- Divides a clear acrylic sloshing tank across the middle, so that water can't run its whole length in one wave.
- One filler serves both halves: water must level out between them, and air must pass above.
- The tank's inside, measured from its floor: 368 mm wide up to 244 mm, then narrowing at 45° to 209 mm at the roof, 324 mm up.
- It is fixed to floor, sides, slopes and roof before the tank is closed.
- Slosh pressure up to 10 kPa from either side.
- Fresh water, room temperature, 30 a year.

Being fixed along all its edges helps this plate a great deal. Held on four sides, 6 mm sheet bends with roughly 0.06 × 0.010 × 324² × 6 / 6² = 10.5 MPa at full slosh pressure, against some 70 MPa that breaks acrylic. Repeated slosh is still to be tested.

I choose acrylic because it takes the same cement as the tank's walls. It is routed from sheet to the tank's inside outline, so every edge can be cemented.

Two round-ended notches, 36 mm wide and 35 mm high, sit on the centre line at floor and roof. The lower one lets water level out and drain, the upper one lets air across. Together they open about 2% of the section, so they hardly weaken the baffle's effect on a wave.

CAD program (FreeCAD, mm):

```python
"""Baffle. Air passes the upper notch and water the lower. y runs up from the tank's underside, 16 below its inside floor."""

from math import radians, tan
import FreeCAD as App
import Part
from FreeCAD import Vector

TANK_W, TANK_H, TANK_CHAMFER, TANK_WALL = 400, 356, 89, 16
BAFFLE_T, NOTCH_W, NOTCH_H = 6, 36, 35
MITRE = TANK_WALL * tan(radians(22.5))
SIDE_H = TANK_H - TANK_CHAMFER
TOP_W = TANK_W - 2 * TANK_CHAMFER
FLOOR_W = TANK_W - 2 * TANK_WALL
TANK_INSIDE = [Vector(s * x, y, 0) for s in (1, -1) for x, y in [(FLOOR_W / 2, TANK_WALL), (FLOOR_W / 2, SIDE_H - MITRE), (TOP_W / 2 - MITRE, TANK_H - TANK_WALL)][::s]]

r = NOTCH_W / 2
floor, top = TANK_WALL, TANK_H - TANK_WALL
lower, upper = floor + NOTCH_H - r, top - NOTCH_H + r  # centres of the notches' round ends

right = Part.makePolygon([Vector(r, lower, 0), Vector(r, floor, 0)] + TANK_INSIDE[:3] + [Vector(r, top, 0), Vector(r, upper, 0)])
upper_end = Part.Arc(Vector(r, upper, 0), Vector(0, upper - r, 0), Vector(-r, upper, 0)).toShape()
left = Part.makePolygon([Vector(-r, upper, 0), Vector(-r, top, 0)] + TANK_INSIDE[3:] + [Vector(-r, floor, 0), Vector(-r, lower, 0)])
lower_end = Part.Arc(Vector(-r, lower, 0), Vector(0, lower + r, 0), Vector(r, lower, 0)).toShape()

outline = Part.Wire(right.Edges + [upper_end] + left.Edges + [lower_end])
baffle = Part.Face(outline).extrude(Vector(0, 0, BAFFLE_T))

result = baffle
Part.show(result)
```
